This part closes the top of a welded PP cabinet, 550 deep, round a removable deck and a slot for a travelling column. Measured from the cabinet's front, the deck is 734 x 210, centred 210 back, flush with the top and 10 thick. The frame's plate underneath has a slot of 736 x 47, centred 373.5 back, which the cabinet must not narrow. The side walls stand 810 apart inside and are 10 thick, as is the back wall, whose outer face is at 550. In front a 10 mm fascia leans back by 25°, and its rear face meets the underside of the top at 76.3. All neighbours can be rebated. It is wiped daily with alcohol and water; 40 cabinets are built a year.

The neighbours are welded PP, so this is PP sheet too, 10 thick to match the deck. A router cuts both openings and the front step from above; the sheet is then turned over for the rear rebate.

The deck's opening is 735 x 211, a seam of 0.5 all round. The slot repeats the frame's 736 x 47. A web of 34.5 remains between the two, and about 39 at each end.

Every welded edge locates itself. At 814 wide, the panel enters each side wall by 2. Underneath, the rear edge is cut back 2 high over 10, so it sits on the back wall. The front edge has a step 2 long and 5 deep in its upper half, over which the fascia laps. The welder need not measure, and the seams can be scraped flush.

CAD program (FreeCAD, mm):

```python
"""Top panel, underside on z = 0. Its front edge is y = 0, which lies TOP_FRONT_Y (76.3) behind the cabinet's front."""

import math
import FreeCAD as App
import Part
from FreeCAD import Vector


def cos(degrees):
    return math.cos(math.radians(degrees))


def tan(degrees):
    return math.tan(math.radians(degrees))


STATION_Y = 210
WIDTH = 830
DEPTH = 550
WALL = 10
INNER_W = WIDTH - 2 * WALL
REBATE = 2
PANEL_W = INNER_W + 2 * REBATE
SEAM = 0.5  # round each flush cover
CORNER_R = 2.5  # corners of the slot and of the deck itself
FASCIA_H = 150
FASCIA_LEAN = 25
TOP_FRONT_Y = WALL / cos(FASCIA_LEAN) + (FASCIA_H - WALL) * tan(FASCIA_LEAN)
TRACK_L, TRACK_W, TRACK_Y = 736, 47, 373.5  # the column's slot
DECK_L, DECK_W = 734, 210


def opening(length, width, radius, y):
    """A cutter through the panel with rounded corners, centred on x = 0 and y."""
    box = Part.makeBox(length, width, WALL + 2, Vector(-length / 2, y - width / 2, -1))
    corners = [e for e in box.Edges if e.BoundBox.ZLength > WALL]
    return box.makeFillet(radius, corners)


panel_d = DEPTH - TOP_FRONT_Y
panel = Part.makeBox(PANEL_W, panel_d, WALL, Vector(-PANEL_W / 2, 0, 0))
panel = panel.cut(opening(DECK_L + 2 * SEAM, DECK_W + 2 * SEAM, CORNER_R + SEAM, STATION_Y - TOP_FRONT_Y))
panel = panel.cut(opening(TRACK_L, TRACK_W, CORNER_R, TRACK_Y - TOP_FRONT_Y))

# rebates along the back and front edges
panel = panel.cut(Part.makeBox(PANEL_W, WALL, REBATE, Vector(-PANEL_W / 2, panel_d - WALL, 0)))
panel = panel.cut(Part.makeBox(PANEL_W, REBATE, WALL / 2, Vector(-PANEL_W / 2, 0, WALL / 2)))

result = panel.removeSplitter()
Part.show(result)
```
